A 7 kg battery rides on the floor of an unsprung robot, and this part keeps it in its place there. Zero is the middle of the battery's place, on top of the floor; x runs along the robot.

- Battery: 216 (x) x 300 (y) x 95 high, on a 3 mm rubber pad.
- Floor: four M5 studs at x ±55, y ±168, standing 15 high.
- Two hold-down straps share those studs; their feet reach from y 151 to 178 on each side.
- Room: upright webs of the body at x ±114; side walls beyond y ±210.
- Jolts of 3 g along the robot: 206 N.
- Dry, inside a closed body. The battery is lifted out upwards.
- 120 a year.

The straps can hold the battery down and sideways, so the tray only has to stop it sliding along the robot. Two edges folded up do that; the other two sides stay open and flat for the straps' feet.

It is 3 mm 5052-H32, laser-cut and folded twice. The edges are 226 mm apart outside and 220 inside, so the battery drops in with 2 mm to spare at each end. Outside, 1 mm remains to the body's webs. Under a 206 N jolt an edge can lean no further than that before the web backs it up.

At 22 mm high, the edges hold the lowest 16 mm of the battery above its pad. The tray is 352 long across the robot, so the straps' feet rest on it almost to their ends. Four 5.8 mm holes drop over the M5 studs, and the straps' nuts clamp tray and straps together.

CAD program (build123d, mm):

```python
"""Battery tray."""

import math
from build123d import *

SHEET, BEND = 3.04, 3.8
ROUND = SHEET + BEND
TRAY_L = 226
TRAY_W = 352
TRAY_H = 22
STRAP_X = 55
STRAP_STUD_Y = 168
STRAP_HOLE = 5.8
STRAP_STUDS = [(a * STRAP_X, b * STRAP_STUD_Y) for a in (-1, 1) for b in (-1, 1)]


def blend(before, corner, after, radius):
    """Start, middle and end of the arc that rounds a corner."""
    a, b = (before - corner).normalized(), (after - corner).normalized()
    half = math.acos(a.dot(b)) / 2
    reach = radius / math.tan(half)
    return corner + a * reach, corner + (a + b).normalized() * (radius / math.sin(half) - radius), corner + b * reach


def blends(corners):
    """For each corner of a closed outline: its point, or the three points of its arc."""
    at = [Vector(*c[:2]) for c in corners]
    return [blend(at[k - 1], at[k], at[(k + 1) % len(at)], c[2]) if c[2:] and c[2] > 0 else (at[k],) for k, c in enumerate(corners)]


def outline(corners):
    """The face inside a closed outline."""
    turns, edges = blends(corners), []
    for before, turn in zip(turns[-1:] + turns, turns):
        if (turn[0] - before[-1]).length > 1e-6:
            edges.append(Edge.make_line(before[-1], turn[0]))
        if len(turn) == 3:
            edges.append(Edge.make_three_point_arc(*turn))
    return Face(Wire(edges))


def beside(corners, distance, closed=False):
    """The line that runs a distance to the right of this one."""
    at, moved = [Vector(*c[:2]) for c in corners], []
    for k, c in enumerate(corners):
        a = (at[k] - at[k - 1] if k or closed else at[1] - at[0]).normalized()
        b = (at[(k + 1) % len(at)] - at[k]).normalized() if k + 1 < len(at) or closed else a
        p = at[k] + Vector(a.Y + b.Y, -a.X - b.X) * (distance / (1 + a.dot(b)))
        moved.append((p.X, p.Y, *(r + math.copysign(1, a.cross(b).Z) * distance for r in c[2:])))
    return moved


def band(corners, thickness):
    """The section of a sheet that lies to the right of a line."""
    return outline(corners + beside(corners, thickness)[::-1])


def mirrored(half):
    """A line that is symmetric about x = 0, from its first half."""
    return half + [(-c[0], *c[1:]) for c in half[::-1]]


with BuildPart() as tray:
    with BuildSketch(Plane.XZ):
        add(band(mirrored([(TRAY_L / 2, TRAY_H), (TRAY_L / 2, 0, ROUND)]), SHEET))
    extrude(amount=TRAY_W / 2, both=True)
    with Locations(*STRAP_STUDS):
        Hole(STRAP_HOLE / 2)

result = tray.part
```
